- Job: a fixed point in a robot welding cell. The operator drives the welding wire's tip to it to see whether the torch still sits true.
- Neighbour: an upright steel post of 40 mm square tube with a 4 mm wall, open at the top. Datum: centre of the post's top.
- The point stands 250 to 320 mm above the datum, so that the torch can tilt round it clear of the work, and within 15 mm of the post's centre line. Its exact place is taught to the robot afterwards.
- The wire is 1.2 mm thick; the point must be sharp enough to judge half of that by eye.
- No working load. A wrong move may hit it, and it should then give way before the torch does.
- Spatter and dust; 300 a year.

This part bears no working load, so a plain 6 mm round bar of mild steel will do. One slanting saw cut and two ground flats shape its end, without any turning. The cut is tilted 60° from square and leaves a 30° edge at one side of the bar.

By itself, that edge is not sharp enough. It is keen when seen from the side, but seen square to that view it is a curve of 1.7 mm radius. At 0.6 mm from its crest, half the wire's thickness, it has dropped by only 0.1 mm, which the eye can't judge. So the end has two flats, one on each side of the crest and each 15° off the bar's axis, ground until they meet in a point there. At the same 0.6 mm they have dropped by 0.6 / tan 15° = 2.2 mm. They are about 11 mm long and leave the point's place as it is.

The bar is 325 mm long to its point. About 40 mm of it stands inside the post's mouth against the wall, where it is welded, and 285 mm stands free. The point then lies 10 mm from the post's centre line.

A thin bar is the choice here. It yields at about 235 x 21.2 / 285 = 17 N at the tip, so a collision bends the spike and spares the torch. The price is that it sways by 0.6 mm per newton. The wire must be brought close and judged by eye, without pushing, and a bent spike has to be replaced and taught again.

The point is also a danger to eyes and hands. The post's top is 800 mm above the floor, so the bare point stands at about 1.1 m, where people bend over it. So each spike has a loose, blunt aluminium cap, 50 mm across so that it can't enter an eye socket, that drops 30 mm over the bar. It comes off only for the check, and the operator then wears safety glasses. The cap stands on a 6 mm set collar, clamped 30 mm below the point before the bar is painted. Its bore is 7 mm wide and 35 mm deep, which leaves 5 mm free above the point; without the collar it would rest on the point and blunt it. At 45 mm long the cap weighs 0.24 kg, which the bar carries easily. Cap and collar are pieces of their own, and the model shows the bar alone.

The model, in CadQuery:

```python
"""Spike. Z runs up from the centre of the bar's foot, 40 mm below the post's top and 13 mm from its centre line; +X points to that line."""

import math
import cadquery as cq

SPIKE = (6, 320, 60)
SPIKE_FLAT = 15  # degrees between each ground flat and the bar's axis

d, length, mitre = SPIKE
rise = math.tan(math.radians(mitre))
crest = length + d / 2 * rise
shoulder = crest - d / math.tan(math.radians(SPIKE_FLAT))

spike = cq.Workplane("YZ").rect(d / 2, length + 2 * d, centered=False).revolve(360, (0, 0), (0, 1))

below_mitre = (
    cq.Workplane("XZ")
    .polyline([(-d, -d), (d, -d), (d, length + d * rise), (-d, length - d * rise)])
    .close()
    .extrude(d, both=True)
)

# two flats bring the cut's crest to a point
below_flats = (
    cq.Workplane("YZ")
    .polyline([(-d, -d), (d, -d), (d, shoulder), (0, crest), (-d, shoulder)])
    .close()
    .extrude(d, both=True)
)

result = spike.intersect(below_mitre).intersect(below_flats)
```
